- The transformer's core may be earthed at one point only, so this part separates it from the steel foot below.
- The foot's top is 80 mm wide, with edges rounded to 6 mm.
- Measured along the foot from the core's mid-plane: the yoke's flat underside bears from −47 to +47 mm, and stepped supports for its narrower sheets stand out to ±100 mm.
- Frame saddles, 80 mm wide, bear from 100 to 150 mm on each side. They must sit level with the yoke's underside.
- An M12 bolt rises through each saddle joint at ±125 mm and clamps it.
- Load: up to 5.2 kN, half of a 1,050 kg transformer, for decades beside a warm core.
- Dry room; 600 a year.

Yoke and saddles must stand on one level, with insulation under the yoke. One flat sheet under all of them does this. I rout it from 2 mm G10, a glass laminate that stays stiff when warm and clamped.

- **Pressure:** if the yoke's flat alone carried everything, the foot's 68 mm wide flat would see 5,200 / (94 × 68) = 0.8 MPa, which is very little for this laminate.
- **Outline:** 80 × 304 mm covers the foot's full width and stands 2 mm past each saddle. The foot's rounded edges fall away below the sheet, so its steel is further from the yoke there than the sheet's 2 mm.
- **Bolts:** an 18 mm slot runs in from each end to a round centred at 125 mm. It leaves 3 mm beside the M12 bolt, so the sheet needs no accurate placing.
- **Holding:** the saddle joints trap it, and it has no fastenings of its own.

The part in CadQuery (millimetres):

```python
"""Foot pad. Insulates the lower yoke from the foot."""

import cadquery as cq

FOOT_W = 80
FOOT_PAD_T, FOOT_PAD_SLOT, FOOT_PAD_PROUD = 2, 18, 2
STEPS = ((140, 47), (130, 59), (120, 67), (105, 76), (90, 83), (75, 87), (60, 90))
CORE_HALF = STEPS[-1][1]
TIE_T = 8
TIE_STRIP_T = 2
PACKING_T = TIE_T + TIE_STRIP_T
CLAMP_W = 50
CLAMP_IN = CORE_HALF + PACKING_T
CLAMP_OUT = CLAMP_IN + CLAMP_W

result = (
    cq.Workplane("XY")
    .rect(FOOT_W, 2 * (CLAMP_OUT + FOOT_PAD_PROUD))
    .extrude(FOOT_PAD_T)
    .faces(">Z")
    .workplane()
    .pushPoints([(0, -CLAMP_OUT), (0, CLAMP_OUT)])
    .slot2D(CLAMP_W + FOOT_PAD_SLOT, FOOT_PAD_SLOT, 90)
    .cutThruAll()
)
```
